A spraying drone's avionics ride on this deck, 300 a year, outdoors, at 2 g and with rotor vibration up to 130 Hz. In mm from the middle of the 25 wide front beam beneath it (x to the left, y forward) it meets M6 bolts at x ±104, ±132 and 8 mm pins at ±118; M4 props below at (±52; 42.5, 84.5, 126.5); M4 posts at (±136, 107.5), (±173, −18.5), (±112, 113.5), (±150, 55.5); a flow meter's M4 threads at (±26, −24.5); M6 aerials at (±88, 111.5); and grommets of 10 at (−66, 121.5) and 44 × 18 at (±112, −25.5). M3 screws hold modules at (±41; 49.5, 81.5), (±64, 73.5), (±126, 73.5), (−90, 31.5), (−144, 31.5), (±33, 119.5), (±83; 15, −13), and the tank begins at y −46.5.

Nearly everything here is a hole at a given place in one plane, so a flat plate does the job. I laser-cut it from 4 mm 6061-T6, tap it and anodise it; at 300 a year a cutting file costs less than any tool.

The thickness comes from the threads. Posts and modules screw straight into the plate: 4 mm gives M4 nearly six turns and M3 eight, so no nuts are needed underneath.

The plate reaches 146.5 mm forward of the beam's axis. The props carry that overhang through six 4.5 mm holes. The aft edge stops at y −40.5, 6 mm short of the tank. Pin holes are 8.4 mm, so the 8 mm pins guide the deck down without binding while the M6 bolts hold it. The two grommet windows have 6 mm corners. The outline, 362 mm wide, is waisted at the sides and rounded by 3 mm.

The part in CadQuery (millimetres):

```python
"""Nose deck. The origin is the aircraft's middle, at the plate's underside: x points left, y aft and z up, so the front beam's axis is at y = -258.5."""

import cadquery as cq

SIDES = (1, -1)
CLEAR = {3: 3.4, 4: 4.5, 5: 5.5, 6: 6.6, 8: 9}  # ISO 273 medium
BOX_W = 25
BEAM_Y = 258.5
BEAM_BOLTS = (104, 132)
BEAM_PIN_X = sum(BEAM_BOLTS) / 2
BEAM_PIN_D = 8
BEAM_PIN_PLAY = 0.4
DECK_T = 4
WINDOW_R = 6
POSTS = [(136, -366), (173, -240)]
HANGERS = [(112, -372), (150, -314)]
DECK = [(85, -405), (150, -372), (180, -322), (160, -290), (181, -250), (181, -228), (120, -218), (94, -218), (88, -224)]
WINDOW_AT, WINDOW_SIZE = (112, -233), (44, 18)
MODULES = {"Flight controller": ((0, -324), (72, 52, 18)), "RTK receiver": ((-95, -332), (52, 42, 16)), "Power module": ((-117, -290), (44, 28, 16)),
           "Radio": ((95, -332), (52, 42, 16)), "Remote receiver": ((0, -378), (56, 34, 14))}
STUB_AT = (88, -370)
CAMERA_LEAD_AT = (-66, -380)
CAMERA_LEAD_HOLE = 10
DAMPED = "Flight controller"
DAMPER_Y = 16
RIB_X = 52
RIB_TOP_SCREWS = (30, 72, 114)
BEAM_FRONT = -BEAM_Y - BOX_W / 2
METER_Y = -234
METER_SCREW_X = 26
HUB_Y = -259.5
POT_EARS = [(x, y) for x in (83, -83) for y in (14, -14)]


def both_sides(points):
    return [*points, *((-x, y) for x, y in reversed(points))]


def module_ears(name):
    return (DAMPER_Y, -DAMPER_Y) if name == DAMPED else (0,)


def module_screws(name):
    (x, y), (w, _, _) = MODULES[name]
    return [(x + s * (w / 2 + 5), y + ear) for s in SIDES for ear in module_ears(name)]


windows = (
    cq.Workplane("XY")
    .pushPoints(both_sides([WINDOW_AT]))
    .rect(*WINDOW_SIZE)
    .extrude(DECK_T)
    .edges("|Z")
    .fillet(WINDOW_R)
)

deck = (
    cq.Workplane("XY")
    .polyline(both_sides(DECK))
    .close()
    .extrude(DECK_T)
    .edges("|Z")
    .fillet(3)
    .cut(windows)
)

# Laser-cut clearance holes
beam_bolts = both_sides([(x, -BEAM_Y) for x in BEAM_BOLTS])
meter_screws = both_sides([(METER_SCREW_X, METER_Y)])
rib_screws = both_sides([(RIB_X, BEAM_FRONT - reach) for reach in RIB_TOP_SCREWS])
deck = (
    deck.faces(">Z")
    .workplane(origin=(0, 0, 0))
    .pushPoints(beam_bolts + both_sides([STUB_AT]))
    .hole(CLEAR[6])
    .pushPoints(both_sides([(BEAM_PIN_X, -BEAM_Y)]))
    .hole(BEAM_PIN_D + BEAM_PIN_PLAY)
    .pushPoints(meter_screws + rib_screws)
    .hole(CLEAR[4])
    .pushPoints([CAMERA_LEAD_AT])
    .hole(CAMERA_LEAD_HOLE)
)

# Threads, at their nominal diameter
module_threads = [point for name in MODULES for point in module_screws(name)]
pot_threads = [(x, HUB_Y + y) for x, y in POT_EARS]
deck = (
    deck.pushPoints(both_sides(POSTS + HANGERS))
    .hole(4)
    .pushPoints(module_threads + pot_threads)
    .hole(3)
)

result = deck
```
